This plate is the underside of a small quadcopter frame, and the craft lands on it. Four arms are clamped on its top face, and two camera guards stand on its nose.

Datum: centre of the craft, x to the tail.
- Arm screws, M3, from below: (±30.2, ±20.6) and (±19.5, ±5.3).
- Guard screws, 3 mm, from below: (−43.5, ±13) and (−51.2, ±13).
- The guards' lips hang in front of the nose at x = −57.9, for |y| from 10.3 to 15.7.
- Screws above the plate at (±10, ±10) and (±15.25, ±15.25) must be reached from below. Keep a 7 mm circle open round each.

A crash pushes an arm's root down with 565 N at an inner screw. Nothing may stick out underneath. Small parts get tied on behind the camera. Bare leads lie near, the ground is wet, and price counts more than the last gram. We need 400 a year.

The plate has to spread screw loads, stay flat underneath and not conduct. Glass-epoxy sheet does that for far less than carbon. It is drilled and routed, with an outline that needs no tooling.

The thickness follows from the flush screws. Their countersinks are 1.55 mm deep, so 2.5 mm of sheet leaves 0.95 mm of full bore. All twelve holes are 3.2 mm and sunk from below. The countersinks are 6.3 mm across, because the largest M3 head that ISO 14581 allows measures that at its sharp corner. In 6.1 mm it would stand 0.1 mm out.

Round lobes of 7 mm radius surround the outer arm screws. Between front and rear the plate draws in to a waist, which opens the way to the screws above. It can't be narrower without weakening the inner arm screws, where 1.7 mm is left beside the countersinks, less the edge chamfer.

The nose ends at x = −57.7, 0.2 mm behind the guards' lips, so they can back up their screws in a crash. Two slots 12 mm long and 3 mm wide, at y = ±4 behind the camera, take a small tie, 2.5 x 1.1 mm. The tie has to pass under the plate to come back up, and on a plain underside it would stand 1.1 mm out. So a groove 3 mm wide and 1.3 mm deep runs across the underside between the slots. The tie lies 0.2 mm inside it, and 1.2 mm of sheet is left above. The outer edges have a 0.4 mm chamfer.

CAD program (CadQuery, mm):

```python
"""Bottom plate."""

import math
import cadquery as cq


class Lobe(tuple):
    """A round end (x, y, r) of an outline, about a centre. The other stations of an outline are corners (x, y, radius)."""


PLATE_T = 2.5
EDGE = 0.4  # chamfer round the outline, on both faces
CLEAR_D = 3.2
SINK_D = 6.3  # sharp corner of the largest M3 head in ISO 14581
POST_X, POST_Y = 30.2, 20.6  # outer arm screw
ROOT_X, ROOT_Y = 19.5, 5.3  # inner arm screw
CHEEK_Y = 13
CAGE_REAR_X = -43.5  # guard screws
CAGE_FRONT_X = -51.2
NOTCH_X, NOTCH_R = 21, 7.5  # between two arms
NOSE_X = -57.7
BOTTOM_LOBE_R = 7
BOTTOM_WAIST = [(22.3, 16, 10), (14.8, 7.2, 8), (9.5, 5, 12)]
BOTTOM_HALF = [(NOTCH_X, 0, NOTCH_R),
               Lobe((POST_X, POST_Y, BOTTOM_LOBE_R)), *BOTTOM_WAIST, *[(-x, y, r) for x, y, r in BOTTOM_WAIST[::-1]],
               Lobe((-POST_X, POST_Y, BOTTOM_LOBE_R)), (-42.5, 17, 5), (-52.5, 17, 4), (-55.3, 15, 3), (NOSE_X, 15, 0.6),
               (NOSE_X, 8, 2), (-55, 5, 3)]  # relief under the lens
NOSE_SLOT_X, NOSE_SLOT_Y, NOSE_SLOT_L, NOSE_SLOT_W = -44.5, 4, 12, 3  # a pair, for tying small parts behind the camera
TIE_GROOVE_W, TIE_GROOVE_DEPTH = 3, 1.3  # sinks a tie of 2.5 x 1.1 into the underside


def both_sides(x, y):
    return [(x, -y), (x, y)]


def four_corners(x, y):
    return both_sides(-x, y) + both_sides(x, y)


def flipped(stations):
    """The same stations on the other side of the x axis, in the opposite order."""
    return [type(s)((s[0], -s[1], s[2])) for s in reversed(stations)]


def whole(half):
    return half + flipped([s for s in half if s[1]])


def outline(stations):
    """A wire of straight lines and tangent arcs through corners and round lobes; past lobes it runs counter-clockwise."""
    spots = [(s[0], s[1], s[2] if isinstance(s, Lobe) else 0) for s in stations]
    ways = [math.atan2(yb - ya, xb - xa) + math.asin((ra - rb) / math.hypot(xb - xa, yb - ya))
            for (xa, ya, ra), (xb, yb, rb) in zip(spots, spots[1:] + spots[:1])]
    bends = []
    for station, (x, y, lobe), come, go in zip(stations, spots, ways[-1:] + ways, ways):
        if lobe:
            bends.append(((x + lobe * math.sin(come), y - lobe * math.cos(come)),
                          (x + lobe * math.sin(go), y - lobe * math.cos(go))))
        else:
            lead = station[2] * abs(math.tan((go - come) / 2))
            bends.append(((x - lead * math.cos(come), y - lead * math.sin(come)),
                          (x + lead * math.cos(go), y + lead * math.sin(go))))
    wire = cq.Workplane("XY").moveTo(*bends[-1][1])
    for start, end in bends:
        wire = wire.lineTo(*start).tangentArcPoint(end, relative=False)
    return wire.close()


POSTS = four_corners(POST_X, POST_Y)
ROOTS = four_corners(ROOT_X, ROOT_Y)
CAGE_FRONTS, CAGE_REARS = (both_sides(x, CHEEK_Y) for x in (CAGE_FRONT_X, CAGE_REAR_X))
BOTTOM_SCREWS = CAGE_FRONTS + CAGE_REARS + POSTS + ROOTS

plate = outline(whole(BOTTOM_HALF)).extrude(PLATE_T).faces("|Z").edges().chamfer(EDGE)
slots = (
    cq.Workplane("XY")
    .pushPoints(both_sides(NOSE_SLOT_X, NOSE_SLOT_Y))
    .slot2D(NOSE_SLOT_L, NOSE_SLOT_W)
    .extrude(PLATE_T)
)
plate = (
    plate.cut(slots)
    .faces("<Z")
    .workplane(origin=(0, 0, 0))
    .pushPoints(BOTTOM_SCREWS)
    .cskHole(CLEAR_D, SINK_D, 90)  # flush underside
)

# the tie's groove, from slot to slot
groove = (
    cq.Workplane("XY", origin=(NOSE_SLOT_X, 0, 0))
    .box(TIE_GROOVE_W, 2 * NOSE_SLOT_Y, TIE_GROOVE_DEPTH, centered=(True, True, False))
)

result = plate.cut(groove)
```
